This is the root of a rover's arm: it takes the shoulder reducer's torque to the clamps of the upper arm's tube. The origin is the shoulder axis, and x runs along the arm.

One side lies on the reducer's output: 86 mm across, a 25 mm pilot 3 mm high, eight M5 threads on 70 mm, the first at 22.5 degrees. The other side lies on two clamp halves, 8 mm from the reducer's face. Each is 12 mm long and 60 mm wide, with M5 threads at y ±25; one is at x 0 and the other at x 72. A 6 mm pin at x 72, y 0 must fix the tube's position and twist.

A fixed sensor looks at the reducer's side from 1 mm away, 61 mm from the axis. It must see metal within 30 degrees of the arm's line, and none beyond 50.

The moment is 150 N m, and 280 N m at the drive's peak. One a year.

The clamp at x 0 sits right behind the reducer, so its screw heads end up under the output flange. That settles the fastening: countersunk M5 screws, flush on the reducer's side. In 8 mm of plate the 11.3 mm countersinks still leave 5 mm of metal below them.

The moment leaves as a pair of forces on the clamps, at the peak 280 / 0.072 = 3.9 kN each. If the pin took that alone it would see 138 MPa of shear, which a steel dowel bears. The clamp at x 0 has no pin. Its two screws, of class 10.9 and drawn to 6 kN each, hold 1.8 kN by friction at 0.15, and their heads, seated in the countersinks, bear the rest. Even without friction the screws would see only 137 MPa of shear. The plate itself is deep in that direction and hardly stressed, so aluminium 6061-T6 will do. It is laser-cut, with pilot and pin holes reamed and the screw holes drilled in a jig.

The outline is a 45 mm radius round the output, drawn in to 70 mm width at x 74, and it ends at x 82. Its edges cross the sensor's circle about 40 degrees from the arm's line, so the plate is its own home flag. A chamfer on the reducer's side leads the pilot in.

The part in FreeCAD (millimetres):

```python
"""Upper arm plate."""

import FreeCAD as App
import Part
from FreeCAD import Vector
from math import acos, atan2, cos, hypot, pi, radians, sin

CLEAR = {5: 5.5}  # ISO 273 clearance holes
LEAD_IN = 0.5
ARM_PLATE_T = 8
CLAMP_PITCH = 50
TUBE_PIN = 6
UPPER_CLAMPS = (0, 72)
SHOULDER_GEAR = {"out_pcd": 70, "out_count": 8, "pilot": 25}
Z = Vector(0, 0, 1)


def polar(r, angle):
    return r * cos(radians(angle)), r * sin(radians(angle))


def bolt_circle(count, diameter, start=0):
    return [polar(diameter / 2, start + 360 * k / count) for k in range(count)]


def drill(plate, points, diameter):
    """Round holes through the plate."""
    return plate.cut([Part.makeCylinder(diameter / 2, ARM_PLATE_T, Vector(x, y, 0)) for x, y in points])


def countersink(plate, points, diameter, bore):
    """90 degree countersinks in the top of the plate."""
    depth = (diameter - bore) / 2
    return plate.cut([Part.makeCone(bore / 2, diameter / 2, depth, Vector(x, y, ARM_PLATE_T - depth)) for x, y in points])


def both(half):
    return -half, half


def closed(pieces):
    """The face inside a chain of three-point arcs, which straight lines link."""
    edges = []
    for this, following in zip(pieces, pieces[1:] + pieces[:1]):
        edges.append(Part.Arc(*this).toShape())
        edges.append(Part.LineSegment(this[-1], following[0]).toShape())
    return Part.Face(Part.Wire(edges))


def lobes(*circles):
    """The taut outline round circles (x, y, r), taken anticlockwise."""
    normals = [atan2(b[1] - a[1], b[0] - a[0]) - acos((a[2] - b[2]) / hypot(b[0] - a[0], b[1] - a[1])) for a, b in zip(circles, circles[1:] + circles[:1])]
    # The outward normal of a tangent lies a right-hand turn from its run
    pieces = []
    for k, (x, y, r) in enumerate(circles):
        start, sweep = normals[k - 1], (normals[k] - normals[k - 1]) % (2 * pi)
        pieces.append([Vector(x + r * cos(start + sweep * t), y + r * sin(start + sweep * t), 0) for t in (0, 0.5, 1)])
    return closed(pieces)


def output_holes(gear):
    return bolt_circle(gear["out_count"], gear["out_pcd"], 180 / gear["out_count"])


def clamp_holes(*stations):
    return [(x, y) for x in stations for y in both(CLAMP_PITCH / 2)]


def clamp_plate(outline, gear, stations, pin):
    """A link plate with countersunk holes for the screws of its saddles. A pin at one of them sets the tube's length and twist."""
    plate = outline.extrude(Z * ARM_PLATE_T)
    plate = drill(plate, output_holes(gear), CLEAR[5])
    plate = drill(plate, [(0, 0)], gear["pilot"])
    plate = countersink(plate, [(0, 0)], gear["pilot"] + 2 * LEAD_IN, gear["pilot"])
    plate = drill(plate, [(pin, 0)], TUBE_PIN)
    plate = drill(plate, clamp_holes(*stations), CLEAR[5])
    return countersink(plate, clamp_holes(*stations), 11.3, CLEAR[5])


end = UPPER_CLAMPS[1] + 2
outline = lobes((0, 0, 45), (end, -27, 8), (end, 27, 8))

result = clamp_plate(outline, SHOULDER_GEAR, UPPER_CLAMPS, UPPER_CLAMPS[1])
Part.show(result)
```
